- A robot's head turns on an upright axis and must stop at 186° to either side of straight ahead, more than one fixed stop allows. This loose piece is carried between the turning lug and two fixed blocks.
- All sizes are from that axis, heights from the table.
- Lug on the gear: radius 12.6 to 17.5, 24° wide, underside at 6.4. It starts opposite the middle of the blocks' gap.
- Fixed blocks: radius 10.15 to 12.2, top at 7.65, facing ends 96° apart.
- Room: gear collar of 12.4 mm diameter inside, fixed wall at radius 9.75 outside, open between the blocks, four support ribs at 6.10, gear underside at 8.1.
- Load: 1 N m from a hand, either way.
- -20 to 60 °C, unlubricated; 30,000 a year.

The angles give the width of the tab. With a tab of a degrees the head stops at 180 - (24 + a)/2 + (96 - a)/2 = 216 - a, so 186 needs 30 degrees.

The piece is a ring of 6.6 to 9.5 mm radius, loose between collar and wall, with the tab reaching out to 17.5 to cover the whole lug. It is 1.5 mm thick, which overlaps the lug by 1.2 mm in height and stays clear of the gear.

At 1 N m the lug pushes with 67 N at 15 mm radius. The block answers with 89 N at 11.2 mm. At its inner edge the tab is 5.3 mm wide, and (67 × 4.9 - 89 × 1.0) / (1.5 × 5.3² / 6) gives 34 MPa. Glass-filled polyamide takes that with a good margin, also for knocks. Corners of 0.6 mm where the tab meets the ring ease the stress and end before the blocks begin. The shape is flat and drops from a simple mould.

The model, in build123d:

```python
"""Stop tab."""

from functools import cache
from math import cos, radians, sin
from build123d import *

STOP_LUG_R = (12.6, 17.5)
TAB_ARC = 30
TAB_RING_R = (6.6, 9.5)
TAB_T = 1.5


def polar(r, angle):
    return (r * cos(radians(angle)), r * sin(radians(angle)))


def ring_of(r, angles):
    return [polar(r, a) for a in angles]


def sector(radii, start, arc):
    """The face between two radii, over an arc."""
    inner, outer = (Edge.make_three_point_arc(*ring_of(r, (start, start + arc / 2, start + arc))) for r in radii)
    return Face(Wire([inner, outer, Edge.make_line(inner @ 0, outer @ 0), Edge.make_line(inner @ 1, outer @ 1)]))


@cache
def make_stop_tab():
    """A tab on a ring. The gear's lug pushes it to one block or the other, which lets the head turn a little over half a turn each way.
    Its underside is at z = 0 here, and rests on the ribs, 6.10 above the table."""
    with BuildPart() as tab:
        with BuildSketch() as outline:
            Circle(TAB_RING_R[1])
            add(sector((TAB_RING_R[0], STOP_LUG_R[1]), -TAB_ARC / 2, TAB_ARC))
            fillet([v for v in outline.vertices() if v.X > 0 and abs(v.Y) > 0.1], 0.6)
            Circle(TAB_RING_R[0], mode=Mode.SUBTRACT)
        extrude(amount=TAB_T, dir=(0, 0, 1))
    return tab.part


result = make_stop_tab()
```
